An unpowered glove for the healthy hand needs a cover for the thumb that leaves its tip free and lets it move away from the palm. The thumb is 70 mm round and rises from the palm at 35°. It passes through a rounded hole in the palm cloth, 25 mm wide and 28 mm long in the thumb's direction; the middle of that hole is the datum. Cloth may reach at most 60 mm along the thumb's back, measured from the rear of the hole. The part is pulled on and off daily and must suit either hand. With one in each glove, 100,000 are used a year.

The thumb needs a tube that joins the palm only at its root. I cut one panel of 1.5 mm laminated cloth on a die, shape it over a form and close it with a single seam. The seam runs underneath, along the tube's shortest side.

The tube is 28 × 19 mm outside with 8.5 mm corners, which makes it 70 mm round inside. It leaves the palm at 35°, so its root is cut slantwise and forms an opening about 33 mm long outside, just larger than the hole. That edge is sewn round the hole.

The mouth is cut square to the palm. This gives about 51 mm of cover along the thumb's back and only 11 mm underneath, so the tip stays free and the thumb can bend. The shape is symmetrical, and one pattern serves both hands.

The part in CadQuery (millimetres):

```python
"""Thumb stall. A free tube with its seam underneath, sewn to the palm only round its root.
The origin lies on the palm under the mouth, with y toward the thumb's tip; the middle of the palm's hole is at y = -25.4."""

import math

import cadquery as cq

CLOTH_T = 1.5
SEAM_GAP = 0.3


def cloth(form, keep, thickness):
    """A panel of cloth on the long faces of a form: what lies in keep."""
    long_faces = form.faces("not (<Y or >Y)").vals()
    skin = [piece for face in long_faces for piece in face.intersect(keep.val()).Faces()]
    panel = cq.Workplane()
    for piece in skin:
        panel = panel.union(cq.Workplane(obj=piece.thicken(-thickness)))
    return panel


STALL_L = 42
STALL_W = 28
STALL_H, STALL_R, STALL_RISE = 19, 8.5, 35
STALL_BACK = cq.Plane(
    origin=(0, -STALL_L, 0),
    xDir=(1, 0, 0),
    normal=(0, -math.sin(math.radians(STALL_RISE)), math.cos(math.radians(STALL_RISE))),
)  # in the stall's back, where that meets the palm

# The room that the thumb stall takes. It rises from the palm, z = 0, to its mouth at y = 0.
stall_body = (
    cq.Workplane(STALL_BACK)
    .workplane(offset=-STALL_H / 2)
    .box(STALL_W, 4 * STALL_L, STALL_H)
    .edges(cq.selectors.ParallelDirSelector(STALL_BACK.yDir))
    .fillet(STALL_R)
)

seam = cq.Workplane(STALL_BACK).workplane(offset=-STALL_H).box(SEAM_GAP, 4 * STALL_L, STALL_H)
outline = (
    cq.Workplane("XY")
    .box(2 * STALL_L, 2 * STALL_L, 2 * STALL_L, centered=(True, False, False))
    .translate((0, -2 * STALL_L, 0))
    .cut(seam)
)

result = cloth(stall_body, outline, CLOTH_T)
```
